Two non-return valves in a vacuum pump use the same moving pad, 8,000 a year, to close a 14 mm opening in a flat seat, which is the datum. At the outlet it lifts 3 mm, up to 30 times a second, in a 24.5 mm bore, guided by a 5 mm spigot whose 5.8 mm head lies 5.5 to 6.5 mm from the seat; pad and spring must stay on that head when the spigot is withdrawn. At the air inlet it lifts 1.5 mm in a 19 mm bore with its floor 9.5 mm from the seat. In both, a spring 6.2 mm inside and 7.2 mm outside, 10 mm long when shut with its far end 18 mm from the seat, presses with an estimated 1.1 N; the pad must hold back 1 bar in moist gas at about 70 °C.

FKM seals on a plain machined seat and withstands hot, moist gas. Compression moulding forms the pad with its guide hole and catches in one piece.

An 18 mm diameter gives a sealing ring 2 mm wide round the opening and 0.5 mm of clearance in the narrower bore. The valve opens at 1.1 N / 154 mm² = 0.07 bar. With 1 bar behind it, the pad is pressed down with about 15 N.

The thickness is 18 − 10 = 8 mm, which sets the spring's length. A 6 mm hole, 5.5 mm deep, leaves a 2.5 mm floor; this meets the spigot's end after 3 mm of lift. The spring rests on the rim of the hole.

Three nibs narrow the hole's mouth to 5.2 mm and snap over the 5.8 mm head. Separate nibs give way more easily than a full ring. With the valve shut they stand 0.5 mm clear of the head, so they cannot hold the pad off its seat.

The model, in OpenSCAD:

```openscad
// Valve pad.

$fn = 96;

PAD_D = 18;
PAD_T = 8;
PAD_HOLE = [6, 5.5];
PAD_NIB = [5.2, 1.6, 1];

module pad() {
    rotate_extrude()
        polygon([
            [0, 0],
            [PAD_D / 2, 0],
            [PAD_D / 2 - 0.1, PAD_T],
            [PAD_HOLE[0] / 2 + 0.05, PAD_T],
            [PAD_HOLE[0] / 2, PAD_T - PAD_HOLE[1]],
            [0, PAD_T - PAD_HOLE[1]]
        ]);

    for (a = [0, 120, 240])
        rotate([0, 0, a])
            translate([PAD_NIB[0] / 2, -PAD_NIB[1] / 2, PAD_T - PAD_NIB[2]])
                cube([1, PAD_NIB[1], PAD_NIB[2]]);
}

pad();
```
